Each pilot light on a gas range needs a body that joins its gas tube, its jet and its hood, and fixes all three to a bracket. Heights are from the top of the bracket's plate, in mm.

- Plate: 2 thick, with a 10.2 hole.
- Hood: internal thread M10x1, lower end at 7. It must lock at any angle.
- Thin M10x1 nuts, 3 thick, are available for plate and hood.
- Jet: M5 with 4 of thread, its shoulder at 12.
- Gas tube: 4 diameter, from below, its end at -9; brazed.
- Tightening jet, hood or nuts must not twist the tube.
- Neighbours under the plate leave a radius of 9 round the axis.
- Gas-tight, beside a burner.
- Four per range, 4,000 a year.

The body is turned from 14 mm hexagon bar in free-cutting brass, which machines quickly, threads cleanly and brazes well to the tube.

The bar's own hexagon stays as a 7 mm high collar under the plate. A spanner on it takes the torque of jet, hood and nuts, so none reaches the tube. The size follows from the room: 14 mm across flats is 8.1 mm to the corners, while a 16 mm hexagon would be 9.2 and foul the neighbours.

Above the collar stands a 14 mm stem, threaded M10x1. The plate takes 2 mm, its nut 3, a gap 1 and the hood's lock nut 3, which leaves 5 mm for the hood. With its own nut the hood can stop at any angle.

The top is tapped M5 for 5.5 mm, with 2 mm of tap run-out below, so the jet seats on its shoulder. A 3 mm passage leads down to the tube's socket, 4.1 mm wide and 5 deep. Its 8 mm spigot leaves nearly 2 mm of wall for the braze.

CAD program (FreeCAD, mm):

```python
"""Pilot base. z = 0 is the top of the collar, at the plate's underside: 2 mm below the brief's datum."""

import math

import FreeCAD as App
import Part
from FreeCAD import Vector

PILOT_D = 14
PILOT_THREAD = 10
PILOT_THREAD_L = 14
PILOT_HEX_H = 7
PILOT_L = 12
PILOT_SPIGOT_D = 8
PILOT_JET_DEEP = 5.5
TUBE_LAP = 5
SOCKET_D = 4.1
TEE_BORE = 3

r, top, feed, seat = PILOT_THREAD / 2, PILOT_THREAD_L, TEE_BORE / 2, TUBE_LAP - PILOT_L
spigot, jet = PILOT_SPIGOT_D / 2, top - PILOT_JET_DEEP

corner = PILOT_D / 2 / math.cos(math.pi / 6)
points = [
    Vector(corner * math.cos(i * math.pi / 3), corner * math.sin(i * math.pi / 3), -PILOT_HEX_H)
    for i in range(6)
]
base = Part.Face(Part.makePolygon(points + [points[0]])).extrude(Vector(0, 0, PILOT_HEX_H))

body = [
    Part.makeCylinder(spigot, PILOT_L, Vector(0, 0, -PILOT_L)),
    Part.makeCylinder(r, top - 0.7),
    Part.makeCone(r, r - 0.7, 0.7, Vector(0, 0, top - 0.7)),
]

bore = [
    Part.makeCylinder(SOCKET_D / 2, TUBE_LAP, Vector(0, 0, -PILOT_L)),
    Part.makeCylinder(feed, jet - 2.4 - seat, Vector(0, 0, seat)),
    Part.makeCone(feed, 2.1, 0.4, Vector(0, 0, jet - 2.4)),
    Part.makeCylinder(2.1, 2, Vector(0, 0, jet - 2)),
    Part.makeCylinder(2.5, top - jet, Vector(0, 0, jet)),
]

result = base.multiFuse(body).removeSplitter()
for tool in bore:
    result = result.cut(tool)
result = result.removeSplitter()

Part.show(result)
```
